This is the platform that rises with a 1,500 kg rack and holds the bearing on which the rack turns. Positions are from the bearing's centre, X forward, Y left.
- On top: a slewing ring, 350 to 400 mm in diameter at its foot, with eight M8 screws and two 8 mm pins on a 374 mm circle. It needs a flat seat.
- Below: four link brackets at (±170, ±130), each with two M8 threads 48 mm apart, up to 9.4 kN each.
- Below: two guide rods at (100, ±147), with 64 mm flanges and four M8 threads on a 48 mm circle.
- Below: a gearmotor 288 mm out at 61.9 degrees, with a 56 mm pilot and four M6 threads on a 74 mm circle, the first at 35 degrees from X. Its pinion works above.
- A camera looks up through the middle. Its tray is held from below by two M5 screws at (±140, 0).
- Below: an arm for the cables, held by two M5 screws 215 and 240 mm out at -21 degrees.
- The covers' opening has a radius of 286 mm, and 85 mm round the pinion. A 2 mm guard runs round the rim, held by nine M4 screws, six round the disc and three round the pinion; leave 25 mm outside it for fingers.
- Keep it light. 300 a year.

The link brackets sit 214 mm from the centre and the ring's screws 187 mm, so the load steps sideways by only 27 mm. A flat plate can take that without ribs. I use 20 mm 6061-T6, laser-cut, a third of steel's weight.

The outline is a disc of 256 mm radius with a 58 mm lobe for the gearmotor. With the guard on, that leaves 28 mm to the opening and 25 at the lobe. A 250 mm hole in the middle gives the camera its view and saves weight.

Laser-cut plate isn't flat enough for a ball ring, so its seat is routed 1 mm deep, in the same set-up as the pin holes and the gearmotor's pilot. That fixes the gears' centre distance. Screws for brackets and guides come from above and some lie under the ring, so their counterbores go 9.5 mm deep. The guide flanges drop into 2 mm seats with 0.2 mm of play in diameter, so that each rod can settle before it is tightened.

The model, in FreeCAD:

```python
"""Carrier."""

import math
import FreeCAD as App
import Part
from FreeCAD import Vector


def sin(degrees):
    return math.sin(math.radians(degrees))


def cos(degrees):
    return math.cos(math.radians(degrees))


def tan(degrees):
    return math.tan(math.radians(degrees))


def polar(radius, angle, centre=(0, 0)):
    return centre[0] + radius * cos(angle), centre[1] + radius * sin(angle)


def bolt_circle(diameter, count, start=0):
    return [polar(diameter / 2, start + 360 * k / count) for k in range(count)]


def corners(dx, dy, centre=(0, 0)):
    return [(centre[0] + a * dx / 2, centre[1] + b * dy / 2) for a in (1, -1) for b in (1, -1)]


SIDES = (1, -1)  # left, right
PITCH = {3: 0.5, 4: 0.7, 5: 0.8, 6: 1, 8: 1.25, 10: 1.5, 12: 1.75}
CLEAR = {3: 3.4, 4: 4.5, 5: 5.5, 6: 6.6, 8: 9, 10: 11, 12: 13.5}
COUNTERBORE = {5: (10, 5.5), 6: (11, 6.5), 8: (14, 8.5), 10: (17.5, 10.5)}
LEAD_IN = 0.4  # chamfer at the mouth of a seat
SPINE_Y = 172
RING_HOLES = bolt_circle(374, 8, 22.5)
RING_DOWELS = bolt_circle(374, 2)
SEAT = 1
CARRIER_SEAT = (173, 202)
MODULE = 3
RING_TEETH = 160
PINION_TEETH = 32
PINION_ANGLE = 27.5 * 360 / RING_TEETH
PINION_AT = polar(MODULE * (RING_TEETH + PINION_TEETH) / 2, PINION_ANGLE)
CARRIER_R, CARRIER_LOBE_R, CARRIER_T, CARRIER_BORE = 256, 58, 20, 250
CARRIER_FILLET = 6.5
CARRIER_SINK = COUNTERBORE[8][1] + SEAT
TURN_PILOT = 56
TURN_REDUCER_HOLES = bolt_circle(74, 4, 45)
TURN_HEADING = -10
RING_GUARD_HOLES, PINION_GUARD_HOLES = (-155, -93, -31, 31, 93, 155), (-90, 0, 90)
TRAY_HOLES = [(s * 140, 0) for s in SIDES]
CABLE_ARM_ANGLE = -21
CABLE_ARM_HOLES = (215, 240)
LUG_X = 170
LUG_Y = 130
LUG_HOLE_X = 24
LUGS = corners(2 * LUG_X, 2 * LUG_Y)  # front left, front right, rear left, rear right
GUIDE_X = 100
GUIDE_OFFSET = 25
GUIDE_FLANGE_D = 64
GUIDE_SEAT = 2
GUIDE_PLAY = 0.2
GUIDE_HOLES = bolt_circle(48, 4)
GUIDE_Y = SPINE_Y - GUIDE_OFFSET
GUIDES = [(GUIDE_X, s * GUIDE_Y) for s in SIDES]


def holes(points, d, z0=-1, z1=CARRIER_T + 1):
    return [Part.makeCylinder(d / 2, z1 - z0, Vector(x, y, z0)) for x, y in points]


def seats(points, d, z):
    """Reamed or bored through, with a lead-in at height z."""
    return [hole.fuse(Part.makeCone(d / 2, d / 2 + LEAD_IN, LEAD_IN, Vector(x, y, z - LEAD_IN)))
            for hole, (x, y) in zip(holes(points, d), points)]


def counterbores(part, points, screw, depth=None):
    part = part.cut(holes(points, CLEAR[screw]))
    return part.cut(holes(points, COUNTERBORE[screw][0], CARRIER_T - (depth or COUNTERBORE[screw][1])))


def blind_tap(screw, depth, point, outward):
    """The thread at its major diameter; the core hole runs on by three pitches and ends in the drill's point."""
    core, end = (screw - PITCH[screw]) / 2, depth + 3 * PITCH[screw]
    inward = outward * -1
    thread = Part.makeCylinder(screw / 2, depth + 1, point + outward, inward)
    drill = Part.makeCylinder(core, end, point, inward)
    tip = Part.makeCone(core, 0, core * tan(20), point + inward * end, inward)
    return thread.fuse([drill, tip])


def radial(radius, angle, z, centre=(0, 0)):
    """The point on a cylinder about Z and the direction outward."""
    return Vector(*polar(radius, angle, centre), z), Vector(cos(angle), sin(angle), 0)


def sleeve(bore, outside, z0, z1):
    outer = Part.makeCylinder(outside / 2, z1 - z0, Vector(0, 0, z0))
    return outer.cut(Part.makeCylinder(bore / 2, z1 - z0 + 2, Vector(0, 0, z0 - 1)))


def moved(points, x, y, heading=0):
    return [(x + u * cos(heading) - v * sin(heading), y + u * sin(heading) + v * cos(heading)) for u, v in points]


TURN_SCREWS = moved(TURN_REDUCER_HOLES, *PINION_AT, TURN_HEADING)
CLEVIS_SCREWS = [(x + s * LUG_HOLE_X, y) for x, y in LUGS for s in SIDES]
GUIDE_SCREWS = [p for guide in GUIDES for p in moved(GUIDE_HOLES, *guide)]
CABLE_ARM_SCREWS = [polar(r, CABLE_ARM_ANGLE) for r in CABLE_ARM_HOLES]


def guard_seats(z):
    return ([radial(CARRIER_R, PINION_ANGLE + 180 + a, z) for a in RING_GUARD_HOLES]
            + [radial(CARRIER_LOBE_R, PINION_ANGLE + a, z, PINION_AT) for a in PINION_GUARD_HOLES])


def carrier_outline():
    """The disc and the pinion's lobe, with fillets where they meet."""
    pinion = Vector(*PINION_AT, 0)
    a, b, d = CARRIER_R + CARRIER_FILLET, CARRIER_LOBE_R + CARRIER_FILLET, pinion.Length
    spread = math.degrees(math.acos((a**2 + d**2 - b**2) / (2 * a * d)))
    ends = []
    for side in (-1, 1):
        angle = PINION_ANGLE + side * spread
        centre = Vector(*polar(a, angle), 0)
        on_disc = Vector(*polar(CARRIER_R, angle), 0)
        on_lobe = pinion + (centre - pinion) * (CARRIER_LOBE_R / b)
        towards = (on_disc - centre) + (on_lobe - centre)
        middle = centre + towards * (CARRIER_FILLET / towards.Length)
        ends.append((on_disc, middle, on_lobe))
    (disc0, middle0, lobe0), (disc1, middle1, lobe1) = ends
    arcs = [
        Part.Arc(disc1, Vector(*polar(CARRIER_R, PINION_ANGLE + 180), 0), disc0),
        Part.Arc(disc0, middle0, lobe0),
        Part.Arc(lobe0, Vector(*polar(CARRIER_LOBE_R, PINION_ANGLE, PINION_AT), 0), lobe1),
        Part.Arc(lobe1, middle1, disc1),
    ]
    return Part.Wire([arc.toShape() for arc in arcs])


def make_carrier():
    part = Part.Face(carrier_outline()).extrude(Vector(0, 0, CARRIER_T))
    part = part.cut(holes([(0, 0)], CARRIER_BORE))
    part = part.cut(holes([PINION_AT], TURN_PILOT))
    part = counterbores(part, TURN_SCREWS, 6)
    part = counterbores(part, CLEVIS_SCREWS + GUIDE_SCREWS, 8, CARRIER_SINK)
    part = part.cut(sleeve(*[2 * r for r in CARRIER_SEAT], CARRIER_T - SEAT, CARRIER_T + 1))
    part = part.cut(holes(GUIDES, GUIDE_FLANGE_D + GUIDE_PLAY, -1, GUIDE_SEAT))
    part = part.cut(holes(RING_HOLES, 8))
    part = part.cut(seats(RING_DOWELS, 8, CARRIER_T - SEAT))
    part = part.cut(holes(TRAY_HOLES + CABLE_ARM_SCREWS, 5))
    part = part.cut([blind_tap(4, 8, *seat) for seat in guard_seats(CARRIER_T / 2)])
    return part.removeSplitter()


result = make_carrier()
Part.show(result)
```
